The right fin of a small survey aircraft needs a rudder of at least 0.009 m². Its hinge line leans aft by 14°. The datum is the point on that line where the rudder's foot may begin; a tail cone lies 4.5 mm below that level. Up the line, 3 mm hinge pins stand at 25, 110 and 195 mm and reach 14 mm aft. At 55 mm a horn's tab, 3 mm thick, passes through from the inboard side, 8 to 24 mm aft, with its shoulder 5 mm inboard of the hinge line. The fin is 12 mm thick, and its rear edge stands 0.5 mm ahead of the line. Overhead, the stabilizer's underside is 214 mm above the datum, and some 42 mm further aft the elevator dips to 212 mm. The rudder swings 25° each way under about 5 N of air load. Thirty a year.

Five newtons is little, so the rudder is a solid cedar wedge, sawn, slotted, drilled and painted. It is 48 mm deep behind the hinge and 218 mm long up it, about 0.010 m².

The two ends are cut differently. The foot is mitred by 14° to lie level, so it keeps clear of the tail cone. The top stays square to the leaning hinge, so it falls towards the trailing edge, to 200 mm above the datum. The rear corner of a level top would rise to over 212 mm as the rudder swings, and touch the lowered elevator.

The flat face lies inboard, 5 mm from the hinge line, as the horn's shoulder needs. The nose is bevelled by 27° on both faces. At 25° either side of the wedge's middle it still clears the fin, though by only 0.2 mm on the sloping face. The three hinge holes follow the middle of the wedge, and the horn's slot goes right through for glue.

CAD program (CadQuery, mm):

```python
"""Right rudder, from the datum on the hinge line: x runs up the hinge, y aft and z outboard."""

import math
import cadquery as cq

TRAILING_EDGE, WEDGE_SLOPE = 1, 0.2
GLUE = 0.1
SURFACE_CHORD = 48
HINGE_Z = 5
HINGE_GAP = 1
BEVEL, NOSE_LAND = 27, 1.6
WEDGE_MIDLINE = math.degrees(math.atan((HINGE_Z - TRAILING_EDGE / 2) / SURFACE_CHORD))
HINGE_HOLE = 3.1
HINGE_DEPTH = 15
RUDDER_LENGTH, RUDDER_HORN, RUDDER_HINGES = 218, 55, (25, 110, 195)  # along the hinge
HORN_THICK = 3
HORN_TAB = (8, 24)
HINGE_SWEEP = 14


def sin(degrees):
    return math.sin(math.radians(degrees))


def cos(degrees):
    return math.cos(math.radians(degrees))


def tan(degrees):
    return math.tan(math.radians(degrees))


def wedge_top(y):
    return TRAILING_EDGE + (SURFACE_CHORD - y) * WEDGE_SLOPE - HINGE_Z


def wedge_outline():
    nose, land = HINGE_GAP / 2, NOSE_LAND / 2
    shoulder = nose + (wedge_top(nose) - land) * tan(BEVEL) / (1 + WEDGE_SLOPE * tan(BEVEL))
    chin = nose + (HINGE_Z - land) * tan(BEVEL)
    return [(chin, -HINGE_Z), (SURFACE_CHORD, -HINGE_Z), (SURFACE_CHORD, wedge_top(SURFACE_CHORD)), (shoulder, wedge_top(shoulder)), (nose, land), (nose, -land)]


HINGE_WAY = (0, cos(WEDGE_MIDLINE), -sin(WEDGE_MIDLINE))
HORN_SLOT = (sum(HORN_TAB) / 2, HORN_TAB[1] - HORN_TAB[0] + HORN_THICK + 2 * GLUE, HORN_THICK + GLUE)  # middle, length, width


def control_surface(x0, x1, horn, hinges):
    surface = cq.Workplane("YZ").workplane(offset=x0).polyline(wedge_outline()).close().extrude(x1 - x0)
    horn_slot = cq.Workplane("XY").center(horn, HORN_SLOT[0]).slot2D(*HORN_SLOT[1:], angle=90).extrude(10, both=True)
    hinge_holes = (
        cq.Workplane(cq.Plane(origin=(0, 0, 0), xDir=(1, 0, 0), normal=HINGE_WAY))
        .pushPoints([(x, 0) for x in hinges])
        .circle(HINGE_HOLE / 2)
        .extrude(HINGE_DEPTH)
    )
    return surface.cut(horn_slot).cut(hinge_holes)


# its foot is mitred to lie level; its square top clears the elevator
mitre = (
    cq.Workplane("XY")
    .box(50, 100, 20, centered=False)
    .translate((-50, -20, -10))
    .rotate((0, 0, 0), (0, 0, 1), -HINGE_SWEEP)
)
rudder = control_surface(-5, RUDDER_LENGTH, RUDDER_HORN, RUDDER_HINGES).cut(mitre)

result = rudder
```
